Air that cools a heat sink in an RF generator, 1.6 m³/min, must reach a fan outside the rear panel without passing round the fins. In mm from the middle of the sink's upper rear edge, seen from behind, the sink is 140 wide and 80 high on a flat tray that ends 56.5 behind that edge, with M3 threads in both sides 9 forward, 22 and 62 down; the rear panel, fitted later, has its inner face 58.5 behind, and the fan's 114 mm opening is centred 23 down and 3 left. Above the sink, from 2.5 forward, a lid 44 high covers coils that need a little of the air through thirteen pairs of 5 mm holes, 8 apart at heights 13.6 and 21.6, while the case's cover lies 55.5 up, a socket plate ends 73 to the left and the rim of a rubber grommet in the panel 71; 300 air guides are needed a year.

The fan's opening reaches 57 − 23 = 34 mm above the sink, so a hood only as high as the fins would let it draw air from the case. I make the roof 44 mm high and let the tray serve as the floor. The part is 1 mm 5052 aluminium, laser cut and folded.

The side walls run on 16 mm past the sink's rear edge and are screwed to its sides there with four M3 screws. They end 0.5 mm above the tray.

At the rear I leave 0.5 mm to the panel, so that it can be fitted without touching; only the grommet's soft rim may brush the left wall. That gap is about 390 mm long: 390 × 0.5 = 195 mm². The tray ends 2 mm short of the panel, which adds 140 × 2 = 280 mm². Together they are 475 mm², 5% of the fan's opening.

A front wall hangs down over the sink's edge to close the space above it. At the bends it ends 2 mm inside the side walls, and they stop 3 mm behind it. Straight down from there, the walls would leave two slots of 3.6 mm, 2 × 43 × 3.6 = 310 mm², through which the fan would draw air past the fins. So below the bends I make the front wall 3 mm wider at each end and run the side walls above the sink 2.5 mm further forward. The slots are then 0.5 mm, 2 × 42 × 0.5 = 42 mm², and the corners left open at the bends add 2 × 2 × 3.6 = 14 mm². The front wall's 26 holes of 5 mm line up with those of the lid and give 26 × 19.6 = 510 mm² for the coils.

The part in CadQuery (millimetres):

```python
"""Duct."""

import math

import cadquery as cq

THIN = 1
SHEET = 1.5
BOARD_T = 1.6
CLEAR = {2.5: 2.9, 3: 3.4, 4: 4.5, 5: 5.5}
SINK_W = 140
SINK_H = 80
SINK_AT = (127, 60)
DUCT_TOP, DUCT_LAP, DUCT_SCREWS = 44, 16, [(9, -22), (9, -62)]
BLEED_D, BLEEDS = 5, [(8 * k, z) for k in range(-6, 7) for z in (12, 20)]  # a little air passes over the coils
X, Y, Z = cq.Vector(1, 0, 0), cq.Vector(0, 1, 0), cq.Vector(0, 0, 1)


def flange(corner, out, up, length, height, t):
    """A square bend and its leg. corner: the middle of the outer edge, as if sharp; out: the way the flat ran."""
    c = math.sqrt(0.5)
    return (
        cq.Workplane(cq.Plane(corner, out, out.cross(up)))
        .moveTo(-2 * t, 0)
        .threePointArc((2 * t * (c - 1), 2 * t * (1 - c)), (0, 2 * t))
        .lineTo(0, height)
        .lineTo(-t, height)
        .lineTo(-t, 2 * t)
        .threePointArc((t * (c - 2), t * (2 - c)), (-2 * t, t))
        .close()
        .extrude(length / 2, both=True)
    )


half, rear, front = SINK_W / 2 + THIN, SHEET + 0.5 - SINK_AT[1], -2 * THIN

duct = cq.Workplane(origin=(0, rear, DUCT_TOP - THIN)).box(
    2 * (half - 2 * THIN), -rear, THIN, centered=(True, False, False)
)
duct = duct.union(flange((0, 2 * THIN, DUCT_TOP), Y, -Z, SINK_W - 4 * THIN, DUCT_TOP - 0.5, THIN))
for s in (-1, 1):
    side = flange((s * half, (rear + front) / 2, DUCT_TOP), X * s, -Z, front - rear, DUCT_TOP + SINK_H - 0.5, THIN)
    lap = cq.Workplane(origin=(s * (half - THIN / 2), front, 0.5 - SINK_H)).box(
        THIN, DUCT_LAP - front, SINK_H - 0.5, centered=(True, False, False)
    )
    # below the bends both walls run on into the corner and leave a slot of 0.5
    edge = cq.Workplane(origin=(s * (half - THIN / 2), front, 0)).box(
        THIN, 0.5 - front, DUCT_TOP - 2 * THIN, centered=(True, False, False)
    )
    wing = cq.Workplane(origin=(s * (half - 1.5 * THIN), THIN, 0.5)).box(
        3 * THIN, THIN, DUCT_TOP - 2 * THIN - 0.5, centered=(True, False, False)
    )
    duct = duct.union(side).union(lap).union(edge).union(wing)

screws = (
    cq.Workplane("YZ", origin=(-half, 0, 0))
    .pushPoints(DUCT_SCREWS)
    .circle(CLEAR[3] / 2)
    .extrude(2 * half)
)
bleeds = (
    cq.Workplane("XZ", origin=(0, 0, BOARD_T))
    .pushPoints(BLEEDS)
    .circle(BLEED_D / 2)
    .extrude(-2 * THIN)
)

result = duct.cut(screws).cut(bleeds)
```
